This housing ends a drone's arm, carries the motor and shelters its controller. Datum: where the arm's axis meets the upright rotor axis; x points outward.

The arm is a 30 mm tube that ends at x = -38, with a 4.1 mm hole below at x = -62. A separate cap, 46 mm wide, presses on its upper half from x = -84 to -38. The cap has 3.4 mm holes at x = -76, -67 and -48, y = ±19.5.

The motor's foot is a 61.94 mm disc at z = 16, with four M4 threads on a 36 mm circle, at 45° to the arm's axis, and a 10 mm lead hole at x = -24. In its middle a 19 mm bearing ends at z = 16, and the shaft's washer and screw head, up to 10 mm across, turn below it down to z = 12.25. The turning bell begins at z = 20.5. The controller, 38 x 40 x 14 mm, stands on a 72 mm round cover with four 3.4 mm holes on a 63 mm circle, also at 45°. A lamp 24 mm wide and 14 mm high faces outward.

Thrust is 80 N, torque 3 N m. Rain and motor heat act on it. Make 200 a year.

Heat and a true motor seat rule out printed nylon, and 200 a year don't pay for a casting tool. I mill it from 6061 in four set-ups: from below, from above and from both ends.

The body is a 72 mm pot, from z = -18 to 17, with 3 mm walls. Its bay opens downward, so the controller goes in on its cover. Four bosses with M3 threads hold that cover.

The roof has a 62 mm recess, 1 mm deep, that centres the motor's foot. Four clearance holes and the lead hole pass through the 4 mm left beneath it. So does a 16.5 mm hole in the middle, which clears the shaft's washer and screw and leaves a 1.25 mm lip under the bearing's outer ring.

Toward the arm the pot runs out into the lower half of the clamp, 46 mm long. Six M3 threads sit in 9 mm thick lips, and an M4 thread below takes the set screw that keeps the thrust upright. An 18 mm port leads the cables in. A flat nose at x = 42 carries the lamp.

The part in CadQuery (millimetres):

```python
"""Motor housing."""

import math
import cadquery as cq

PITCH = {2: 0.4, 2.5: 0.45, 3: 0.5, 4: 0.7, 5: 0.8, 6: 1}
CLEAR = {2: 2.4, 2.5: 2.9, 3: 3.4, 4: 4.5, 5: 5.5, 6: 6.6}
FAIRING_END = 432
ROTOR = 516
TUBE_D = 30
TUBE_END = 478
POT_D, POT_BOTTOM, POT_TOP, POT_WALL, POT_ROOF, SEAT, COVER_THREAD = 72, -18, 17, 3, 12, 16, 8
CLAMP_W = 46
CLAMP_BACK = 30
CLAMP_LIP = 9
CLAMP_SCREWS = [(x, y) for x in (-76, -67, -48) for y in (-19.5, 19.5)]
CLAMP_KEY = -62  # a set screw reaches into the tube and keeps the thrust upright
LAMP_X = 42
LAMP_W = 26
LAMP_Z = -7
COVER_PCD = 63
MOTOR_PCD, PHASE_PORT, PHASE_D, POT_PORT, LAMP_PORT, CLAMP_R = 36, (-24, 0), 10, 18, 4, 7
CARRIER_D = 62
BEARING_LIP = 16.5


def polar(radius, angle):
    return radius * math.cos(math.radians(angle)), radius * math.sin(math.radians(angle))


def ring(diameter, count=4, start=45):
    return [polar(diameter / 2, start + k * 360 / count) for k in range(count)]


def rod(d, start, end, z=0):
    """A cylinder along X."""
    return cq.Workplane("YZ", origin=(start, 0, z)).circle(d / 2).extrude(end - start)


def holes(d, spots, low, high):
    """Upright holes."""
    return cq.Workplane("XY", origin=(0, 0, low)).pushPoints(spots).circle(d / 2).extrude(high - low)


CLAMP_START, CLAMP_END = FAIRING_END - ROTOR, TUBE_END - ROTOR


def pot():
    """Round pot, clamp and lamp nose."""
    height = POT_TOP - POT_BOTTOM
    clamp = cq.Workplane("XY", origin=(CLAMP_START, 0, POT_BOTTOM)).box(
        -CLAMP_START, CLAMP_W, height, centered=(False, True, False)
    )
    nose = cq.Workplane("XY", origin=(0, 0, POT_BOTTOM)).box(
        LAMP_X, LAMP_W, height, centered=(False, True, False)
    )
    return (
        cq.Workplane("XY", origin=(0, 0, POT_BOTTOM))
        .circle(POT_D / 2)
        .extrude(height)
        .union(clamp)
        .union(nose)
        .edges("|Z")
        .filter(lambda e: abs(math.hypot(e.Center().x, e.Center().y) - POT_D / 2) < 0.01 and abs(e.Center().y) > 1)
        .fillet(7)
    )


def bay():  # the controller's bay
    radius = POT_D / 2 - POT_WALL
    return (
        cq.Workplane("XY", origin=(0, 0, POT_BOTTOM))
        .circle(radius)
        .extrude(POT_ROOF - POT_BOTTOM)
        .cut(holes(2 * 4.2, ring(COVER_PCD), POT_BOTTOM, POT_ROOF))
        .edges("|Z")
        .filter(lambda e: abs(e.Center().y) > 1 and math.hypot(e.Center().x, e.Center().y) > radius - 0.01)
        .fillet(5.5)
    )


clamp_top = cq.Workplane("XY", origin=(CLAMP_START, 0, 0)).box(
    CLAMP_END - CLAMP_START, 2 * CLAMP_W, POT_TOP, centered=(False, True, False)
)
clamp_side = (
    cq.Workplane("XY", origin=(CLAMP_START - 8, CLAMP_BACK / 2, POT_BOTTOM))
    .box(CLAMP_END - CLAMP_START + 8, CLAMP_W - CLAMP_BACK / 2, -CLAMP_LIP - POT_BOTTOM, centered=False)
    .edges("|Z and >X and <Y")
    .fillet(CLAMP_R)
)

housing = (
    pot()
    .cut(bay())
    .cut(clamp_top)
    .cut(clamp_side)
    .cut(clamp_side.mirror("XZ"))
    .cut(rod(TUBE_D, CLAMP_START, CLAMP_END))
    .cut(rod(POT_PORT, CLAMP_END, -25))
    .cut(rod(LAMP_PORT, 25, LAMP_X, LAMP_Z))
    .cut(holes(CARRIER_D, [(0, 0)], SEAT, POT_TOP))
    .cut(holes(BEARING_LIP, [(0, 0)], POT_ROOF, SEAT))
    .cut(holes(PHASE_D, [PHASE_PORT], POT_ROOF, SEAT))
    .cut(holes(CLEAR[4], ring(MOTOR_PCD), POT_ROOF, SEAT))
    .cut(holes(3, CLAMP_SCREWS, -CLAMP_LIP, 0))
    .cut(holes(4, [(CLAMP_KEY, 0)], POT_BOTTOM, 0))
    # blind threads; the core hole runs three pitches further
    .cut(holes(3, ring(COVER_PCD), POT_BOTTOM, POT_BOTTOM + COVER_THREAD))
    .cut(holes(3 - PITCH[3], ring(COVER_PCD), POT_BOTTOM, POT_BOTTOM + COVER_THREAD + 3 * PITCH[3]))
)

result = housing
```
